Closes the underside of a small servo and protects its circuit board. Heights from the joint with the body, up positive, mm; x from mid-length.
- Body's rim: 41 x 20.2, corners R1.3, walls 1.0 thick, free inside for locating, save in the corners, where blocks round the screws fill it beyond x ±16 and y ±5.6, and at x 7.5, where a rib 0.8 wide on each long side hangs to −0.5.
- Four 2 x 22 screws at x ±18, y ±7.6, heads Ø3.2 x 1. They must reach at least 5 into holes that start at +15; the shorter holes end at +20.7. Heads must not stand out below.
- Board 32.6 x 16, corners cut off by 3 x 45°, underside at −0.5, held by the motor's tags alone; it needs backing from below, and 1.5 free for its parts.
- Rubber grommet at the +x end: 6.1 wide in the wall and 7.2 on either side of it, 3.0 high when free, top at +0.5. Squeeze it to 2.6.
- Nothing lower than −3.5.
- Dry use, closed to 1 mm wires. 50,000 a year.

The screws set the depth. With heads seated at −1.8 the tips reach +20.2: 5.2 mm into the holes, and 0.5 mm short of the shorter ones' end. A cover 3.0 mm deep then sinks the heads 0.2 mm below its face.

It is injection moulded in PA6-GF30, since corner blocks, lugs and rests come with the shot. The floor is 0.9 mm thick, which leaves 1.6 mm under the board. Three rests reach 0.7 mm under the board's edge and stop 0.15 mm short of it. They back the board when it is pushed down, but do not load its solder joints.

Eight lugs rise 0.8 mm into the body with 0.05 mm of play and locate the cover before the screws go in. The notch at the end goes down to the floor at −2.1, so closing the joint squeezes the grommet from 3.0 to 2.6 mm.

The model, in build123d:

```python
"""Bottom cover. Here z = 0 is its underside; the lower seam, its joint with the body (the middle case), is at z = 3."""

import math
from build123d import *

case_length, case_width, corner_r = 41, 20.2, 1.3  # at the lower seam, where it is widest
low_seam_z = 3
deck_z = 18
foot_r = 0.4
seam_break = 0.2
draft = 0.6
wall = 1.0
deck = 1.5
floor = 0.9
rib = 0.8
inside_r = 0.3
lip_height = 0.8
lip_play = 0.05
side_lug_x, side_lug_length, end_lug_y = 13.2, 1.6, 4.2
screw_pitch_x, screw_pitch_y, screw_seat_z = 36, 15.2, 1.2
screw_clear_d = 2.2
screw_sink_d = 3.4
ceiling_z = deck_z - deck
motor_length = 13
film_thickness = 0.2
board_length = 32.6
board_width = 16
board_thickness = 0.8
board_top_z = ceiling_z - motor_length - film_thickness
board_z = board_top_z - board_thickness
ledge_x = 7.5
ledge_reach = 0.7
board_play = 0.15
relief_width = 6.2


def tan(angle):
    return math.tan(math.radians(angle))


def level(z):
    return Plane.XY.offset(z)


def underside(z):
    """A level plane that faces down."""
    return Plane((0, 0, z), x_dir=(1, 0, 0), z_dir=(0, 0, -1))


def lean(z):
    """How far the draft has drawn the case's outside in at this height."""
    return abs(z - low_seam_z) * tan(draft)


def inside_x(z):
    return case_length / 2 - lean(z) - wall


def inside_y(z):
    return case_width / 2 - lean(z) - wall


def case_outline(z):
    with BuildSketch() as outline:
        RectangleRounded(case_length - 2 * lean(z), case_width - 2 * lean(z), corner_r - lean(z))
    return level(z) * outline.sketch


def room_outline(z, block_r):
    """The inside of the case, with a block in each corner round the screw."""
    block = 10
    with BuildSketch() as outline:
        Rectangle(2 * inside_x(z), 2 * inside_y(z))
        with GridLocations(screw_pitch_x + block - 2 * block_r, screw_pitch_y + block - 2 * block_r, 2, 2):
            RectangleRounded(block, block, block_r, mode=Mode.SUBTRACT)
        fillet([v for v in outline.vertices() if abs(v.X) > inside_x(z) - 0.01 or abs(v.Y) > inside_y(z) - 0.01], wall / 2)
    return level(z) * outline.sketch


def room(mouth_z, end_z, block_r):
    """The drafted inside of a case part, rounded at its closed end."""
    with BuildPart() as inside:
        loft([room_outline(mouth_z, block_r), room_outline(end_z, block_r + abs(end_z - mouth_z) * tan(draft))], ruled=True)
        fillet(inside.edges().group_by(Axis.Z)[-1 if end_z > mouth_z else 0], inside_r)
    return inside.part


def notch(height):
    """For the strain relief, upward or downward from the lower seam."""
    with BuildPart() as cut:
        with BuildSketch(level(low_seam_z)), Locations((case_length / 2 - wall / 2, 0)):
            Rectangle(2 * wall, relief_width)
        extrude(amount=height, taper=draft)
    return cut.part


with BuildPart() as cover:
    extrude(case_outline(low_seam_z), -low_seam_z, taper=draft)
    fillet(cover.edges().group_by(Axis.Z)[0], foot_r)
    chamfer(cover.edges().group_by(Axis.Z)[-1], seam_break)
    # All within the walls
    add(room(low_seam_z, floor, screw_sink_d / 2 + rib), mode=Mode.SUBTRACT)
    with Locations(underside(0)), GridLocations(screw_pitch_x, screw_pitch_y, 2, 2):
        CounterBoreHole(screw_clear_d / 2, screw_sink_d / 2, screw_seat_z, low_seam_z)
    # Rests that back the board, which hangs on the motor's tags
    rest = inside_y(low_seam_z) - board_width / 2 + ledge_reach
    with BuildSketch(level(floor)):
        with Locations((ledge_x, 0)), GridLocations(0, 2 * inside_y(low_seam_z) - rest + wall / 2, 1, 2):
            Rectangle(rib, rest + wall / 2)
        with Locations((ledge_reach - board_length / 2, 0)):
            Rectangle(inside_x(low_seam_z) + wall / 2 + ledge_reach - board_length / 2, rib, align=(Align.MAX, Align.CENTER))
    extrude(amount=board_z - board_play - floor)
    add(notch(floor - low_seam_z), mode=Mode.SUBTRACT)
    # Lugs that locate it in the middle case
    lug_x, lug_y = inside_x(low_seam_z) - lip_play, inside_y(low_seam_z) - lip_play
    for grow, top in ((wall / 2, low_seam_z), (0, low_seam_z + lip_height)):
        with BuildSketch(level(floor)):
            with GridLocations(2 * side_lug_x, 2 * lug_y - rib + grow, 2, 2):
                Rectangle(side_lug_length, rib + grow)
            with GridLocations(2 * lug_x - rib + grow, 2 * end_lug_y, 2, 2):
                Rectangle(rib + grow, rib)
        extrude(amount=top - floor)
    chamfer(cover.edges().group_by(Axis.Z)[-1], seam_break)

result = cover.part
```
